Chips fall on an upright linear axis whose carriage legs come out through two slots, each 10 wide. Each slot needs a fixed strip that closes it from inside and gives way where the leg passes.

With z from the axis's back, the slot's lips have their undersides at z 48. At both ends stands a lug 12 wide with its top at z 47 and an M3 thread; the two threads are 401 apart, and the end blocks' faces are 408 apart. At the carriage the strip is pushed down to z 43.3 through a way 13 wide, round curves of 16 mm radius, and led back up. These curves run along the strip with every stroke of 210 mm, at up to 250 mm/s, two shifts a day.

Two per system: 240 a year.

The 16 mm curve decides the material. Spring steel of 0.2 mm would see 200,000 × 0.2 / 32 = 1,250 MPa at every pass. Rubber belting bends there easily, and its polyamide fabric on both faces slides where bare rubber would grip.

The strip is 1 mm thick, which just fills the space between lug and lip. At 12 mm wide it laps the 10 mm slot by 1 mm on each side and still passes the 13 mm way.

It is cut from flat band, about 408 mm long, with a 3.4 mm hole near each end. No tool beyond a knife and a punch is needed.

The holes sit 0.5 mm short of the threads at each end. An M3 screw has 0.2 mm of play to each side in its 3.4 mm hole, and the taut strip takes that up. Fitting the screws so stretches the strip by 2 × (0.5 − 0.2) = 0.6 mm in 400, which keeps it up against the lips.

CAD program (CadQuery, mm):

```python
"""Dust strip."""

import math
import cadquery as cq

CLEARANCE = {3: 3.4, 4: 4.5, 5: 5.5, 6: 6.6}


def both(v):
    return (-v, v)


def wave_angle(rise, span, flank):
    """The slope of a straight flank between two arcs whose radii add up to span."""
    return math.acos((span - rise) / math.hypot(span, flank)) - math.atan(flank / span)


MODULE_H = 50
MODULE_L = 408
LIP_T = 2
DUST_L = MODULE_L - 1
DUST_W = 12
DUST_T = 1
DUST_STRETCH = 0.5
LUG_L = 7
DUST_Z = MODULE_H - LIP_T - DUST_T
DUST_LOW = 43.3
DUST_FLAT = 68
DUST_R = 16
DUST_FLANK = 1.5
DUST_ANGLE = wave_angle(DUST_Z - DUST_LOW, 2 * DUST_R, DUST_FLANK)
Z_AT = 56
carriage = Z_AT

crest = DUST_FLAT + 2 * DUST_R * math.sin(DUST_ANGLE) + DUST_FLANK * math.cos(DUST_ANGLE)


def wave(s, t):
    """Two arcs toward side s, each as start, middle and end, at height t in the strip's thickness."""
    low_r = DUST_R + DUST_T / 2 - t
    high_r = DUST_R - DUST_T / 2 + t
    low_z = DUST_LOW + DUST_T / 2 + DUST_R
    high_z = DUST_Z + DUST_T / 2 - DUST_R
    angles = (0, DUST_ANGLE / 2, DUST_ANGLE)
    first = [(s * (DUST_FLAT + low_r * math.sin(a)), low_z - low_r * math.cos(a)) for a in angles]
    second = [(s * (crest - high_r * math.sin(a)), high_z + high_r * math.cos(a)) for a in reversed(angles)]
    return first + second


def trace(line, points):
    """Continues the line through arcs of three points each, with straights between them."""
    for i in range(0, len(points), 3):
        line = line.lineTo(*points[i]).threePointArc(points[i + 1], points[i + 2])
    return line


left, right = (x - carriage for x in both(DUST_L / 2))
under = wave(-1, 0)[::-1] + wave(1, 0)
upper = wave(1, DUST_T)[::-1] + wave(-1, DUST_T)

profile = trace(cq.Workplane("XZ").moveTo(left, DUST_Z), under)
profile = profile.lineTo(right, DUST_Z).lineTo(right, DUST_Z + DUST_T)
profile = trace(profile, upper).lineTo(left, DUST_Z + DUST_T).close()

result = (
    profile.extrude(DUST_W / 2, both=True)
    .copyWorkplane(cq.Workplane("XY", origin=(-carriage, 0, DUST_Z + DUST_T)))
    .pushPoints([(x, 0) for x in both((MODULE_L - LUG_L) / 2 - DUST_STRETCH)])
    .hole(CLEARANCE[3])
)
```
